The camera head of a small robot turns on a large ball bearing, and this piece is the floor on which the head stands. Datum: the bearing's axis and the top of its inner ring.

- Inner ring: 70 bore, 76 outside. The fixed outer ring starts at 84. A fixed clamp ring of 86 bore rises 1.4 above the datum.
- Below, inside the bore, a clamping disc has M3 threads at (±23.5, ±23.5). Its screws come from above and draw both pieces against the inner ring. There is 8.7 free between that disc and the datum.
- Above, the tilt servo's bracket stands flat, with 3.4 holes at (1, ±24.5) and (11, ±24.5). It must be removable from above.
- The tilt servo's stall puts 1.47 N m into the bracket about the x axis; the pan servo's puts 1.47 N m about the bearing's axis.

One per robot, 2,000 a year, for dry rooms.

All that is asked is a flat face over the inner ring and two sets of four holes, so it is a laser-cut disc of 1.9 mm 5052-H32, tumbled and anodised.

The diameter is 76, the same as the inner ring's outside. That covers the whole ring face, yet stays 4 mm clear of the outer ring and 5 mm inside the clamp ring.

The tilt servo's stall loads the bracket's feet with 1.47 / 0.049 = 30 N a pair, one pair down and the other up. The pair pressed down stands about 10 mm inside the bearing's support, and a 25 mm strip less its two holes then sees about 30 MPa. The ring cannot hold the other pair down; the clamping screws do, 47 mm apart. That puts about 270 N mm into the strip between them, which less one hole sees about 22 MPa. Both are far below the alloy's yield near 160.

The bracket's screws need threads that last, and 1.9 mm would hold under four turns of M3. The four foot holes are therefore 4.2, for clinch nuts pressed in from below, where there is room for their heads. The four clamping holes are plain 3.4.

The part in CadQuery (millimetres):

```python
"""Small disc."""

import cadquery as cq

SHEET = 1.9  # the stock gauge nearest 2 mm
M3_HOLE = 3.4
CLINCH_HOLE = 4.2
DISC_D = 76
DISC_SQUARE = 47
FOOT_XS = (1, 11)
FOOT_Y = 24.5
SIDES = (1, -1)

FOOT_SCREWS = [(x, s * FOOT_Y) for x in FOOT_XS for s in SIDES]

result = (
    cq.Workplane("XY")
    .circle(DISC_D / 2)
    .extrude(SHEET)
    .faces(">Z")
    .workplane(origin=(0, 0, SHEET))
    .rarray(DISC_SQUARE, DISC_SQUARE, 2, 2)
    .hole(M3_HOLE)
    .faces(">Z")
    .workplane(origin=(0, 0, SHEET))
    .pushPoints(FOOT_SCREWS)
    .hole(CLINCH_HOLE)
)
```
